Operators draw solvent samples in a small box at the front of a chemical cabinet. This line takes drips and flushings from the box's floor to an outlet of its own in the cabinet's sump.

- Datum: the centre of a 10.3 mm hole, at the underside of the box's 1.5 mm stainless floor.
- Outlet: an upright 316L weld stub, 12.7 mm outside and 10.3 mm in the bore. Its upper end is 1,154 mm behind the datum and 369 mm below it, with no sideways offset.
- On the way, the line passes under a partition whose lower edge is 664 mm behind the datum and 257.5 mm below it. The sump's floor is 389 mm below the datum.
- It must empty by gravity and hold no puddle.
- Contents: isopropyl alcohol without pressure, 15 to 30 °C.
- Yearly need: 40.

With no pressure to push the liquid, the line has to fall all the way. It drops from the box, runs to the rear at a slope of 2° and drops again to the outlet. Over 1,154 mm that slope gives 1,154 x tan 2° = 40 mm of fall. The run still passes 21 mm under the partition's edge.

It is bent from one length of 316L tube, about 1.45 m long. Two bends of 88° and 40 mm radius take the place of elbows, so there is no joint between the box and the outlet to leak or to catch liquid.

The tube is 12.7 x 1.2 mm. That matches the outlet's stub outside and in the bore, and lines up with the 10.3 mm hole in the box, so no step holds liquid back. 316L stands up to the solvent and welds to the stub; the tube is electropolished. Below the last bend, 28 mm of straight tube is left for the weld to the stub.

The part in FreeCAD (millimetres):

```python
"""Sample drain. From the floor of the sample box to an outlet of its own, so that nothing from the cabinet's other lines can back up into the box.
The brief's datum lies at (0, 86, 572.5); y runs to the rear, z up."""

import math
import FreeCAD as App
import Part
from FreeCAD import Vector

UNDER = 115
TUBE = 40
BASE_H = 60
SKIN = 1.5
PANEL = 2
BASE = UNDER + BASE_H
BAY = 1630
MID = (TUBE + BAY) / 2
FLOOR_FALL = 1 / 100
GUTTER_X = 985
SERVICE_X = 1808
TAP_DEEP = 70
TAP_PITCH = 86
TAP_BEHIND = 14
SAMPLE_Z = 729
SAMPLE_H = 310
TAP_Y = PANEL + TAP_DEEP + TAP_BEHIND
GAS_TUBE = 12.7
STATIONS = (MID - 380, MID + 380)
PIPE_R = 40
GAS_WALL = 1.2
SMALL = dict(thread=22.23, pitch=1.814, bore=GAS_TUBE - 2 * GAS_WALL, flats=27, nut=22.4, hose=GAS_TUBE)
STUB = 22
SAMPLE_X = SERVICE_X - TAP_PITCH / 2
SAMPLE_OUTLET = (SAMPLE_X + TAP_PITCH, 1240)
WASTE_RUN_Z = 270
SAMPLE_SLOPE = 2
SAMPLE_FALL = (SAMPLE_OUTLET[1] - TAP_Y) * math.tan(math.radians(SAMPLE_SLOPE))


def swept(path, start, direction, d):
    ring = Part.Wire([Part.Circle(start, direction, d / 2).toShape()])
    return path.makePipeShell([ring], True, False)


def bent(points, d, bore, radius):
    points = [Vector(*p) for p in points]
    edges = []
    start = points[0]
    for before, corner, after in zip(points, points[1:], points[2:]):
        u = (before - corner).normalize()
        v = (after - corner).normalize()
        half = u.getAngle(v) / 2
        trim = radius / math.tan(half)
        middle = corner + (u + v).normalize() * (radius / math.sin(half) - radius)
        arc_start = corner + u * trim
        arc_end = corner + v * trim
        edges.append(Part.LineSegment(start, arc_start).toShape())
        edges.append(Part.Arc(arc_start, middle, arc_end).toShape())
        start = arc_end
    edges.append(Part.LineSegment(start, points[-1]).toShape())
    path = Part.Wire(edges)
    direction = points[1] - points[0]
    return swept(path, points[0], direction, d).cut(swept(path, points[0], direction, bore))


def floor_z(x):
    """The underside of the sump's floor, which is level with the top of the base under the middle of each station."""
    return BASE + FLOOR_FALL * (STATIONS[0] - x if x < GUTTER_X else x - STATIONS[1])


def outlet_z(at, union):
    """Where the hexagon of an upright bulkhead meets the underside of the sump."""
    return floor_z(at[0]) - FLOOR_FALL * union["flats"] / math.sqrt(3)


SAMPLE_DRAIN_BEND = ([(0, TAP_Y, SAMPLE_Z - SAMPLE_H / 2 - SKIN), (0, TAP_Y, WASTE_RUN_Z + SAMPLE_FALL), (0, SAMPLE_OUTLET[1], WASTE_RUN_Z),
                      (0, SAMPLE_OUTLET[1], outlet_z(SAMPLE_OUTLET, SMALL) + STUB)], GAS_TUBE, SMALL["bore"], PIPE_R)

result = bent(*SAMPLE_DRAIN_BEND)
Part.show(result)
```
